- Function: the forearm of a robot's arm, between elbow and wrist. Wires run inside it.
- Datum: the elbow's axis. The wrist's axis is parallel to it, 565 mm away.
- At each end stands a fitting with a shoulder 40 mm from its axis, 50 mm across, and a spigot of 47.32 mm, 36 mm long.
- Each spigot has M3 threads 50 and 68 mm from its axis, four in each row. The first row has one at the top; the second row is turned by 45°.
- In the wrist's spigot sits a cable socket with a 9.4 mm collar, 46 mm from the wrist's axis, on the left and 25° below level.
- Bending: up to 70 N m when the elbow's drive stalls. Every gram loads the shoulder.
- 150 a year.

A round tube is light, carries bending in any direction and leaves room for the wires. I saw 50 × 1.5 mm 6061 stock to 565 − 80 = 485 mm, so it butts on both shoulders.

Stock tube isn't true enough inside for a good joint. Each end is bored to 47.4 mm over 37 mm, which gives the spigot 0.08 mm of play and 1 mm of spare depth. Eight 3.4 mm holes at each end let M3 screws draw the wall down on the spigot, so the joint needs no glue and can be undone.

The weakest place is the first row of holes, where the wall is 1.3 mm. Its section modulus there is about 2,150 mm³, so 70 N m gives 33 MPa. A 1 mm wall would save about 98 g, a third of the tube, but the same 0.2 mm cut would leave only 0.8 mm for the screws to draw down.

At the wrist end a notch 10 mm wide and 11 mm deep passes the socket's collar, so the tube slides on with the socket already fitted. The tube is anodised.

The model, in FreeCAD:

```python
"""Forearm tube. z runs from the elbow's axis to the wrist's; with the forearm level, x is up and y to the right."""

import math
import FreeCAD as App
import Part
from FreeCAD import Vector

CLEAR = {2.5: 2.9, 3: 3.4, 4: 4.5, 5: 5.5, 6: 6.6}  # clearance holes
FORE_L = 565
TUBE_D, TUBE_WALL, TUBE_FROM, TUBE_CABLE_AT, TUBE_CABLE_ANGLE = 50, 1.5, 40, 46, 245  # from the joint's axis
SOCKET_SLOT = 10
TUBE_SCREW_ROWS = ((50, 0), (68, 45))  # four screws a row draw the tube's wall down on its fitting
TUBE_SEAT, TUBE_SEAT_L = 47.4, 37  # each end is bored true for its fitting


def polar(radius, angle):
    return Vector(radius * math.cos(math.radians(angle)), radius * math.sin(math.radians(angle)), 0)


TUBE_HOLES = [(z, first + 90 * k) for z, first in TUBE_SCREW_ROWS for k in range(4)]


def link_tube(length):
    """A tube along z between two joints that lie this far apart, the first at z = 0."""
    body = Part.makeCylinder(TUBE_D / 2, length - 2 * TUBE_FROM, Vector(0, 0, TUBE_FROM))
    body = body.cut(Part.makeCylinder(TUBE_D / 2 - TUBE_WALL, length))
    for z in (TUBE_FROM, length - TUBE_FROM - TUBE_SEAT_L):
        body = body.cut(Part.makeCylinder(TUBE_SEAT / 2, TUBE_SEAT_L, Vector(0, 0, z)))
    for z, angle in TUBE_HOLES:
        for end in (z, length - z):
            # from the tube's axis out through one wall
            body = body.cut(Part.makeCylinder(CLEAR[3] / 2, TUBE_D, Vector(0, 0, end), polar(1, angle)))
    return body


tube = link_tube(FORE_L)

# the cable's slot, round at the bottom and open at the tube's end
side = polar(SOCKET_SLOT / 2, TUBE_CABLE_ANGLE + 90)
centre = Vector(0, 0, FORE_L - TUBE_CABLE_AT)
top = Vector(0, 0, FORE_L)
arc = Part.Arc(centre - side, centre - Vector(0, 0, SOCKET_SLOT / 2), centre + side).toShape()
sides = Part.makePolygon([centre + side, top + side, top - side, centre - side])
slot = Part.Face(Part.Wire([arc] + sides.Edges))
tube = tube.cut(slot.extrude(polar(TUBE_D, TUBE_CABLE_ANGLE)))

result = tube
Part.show(result)
```
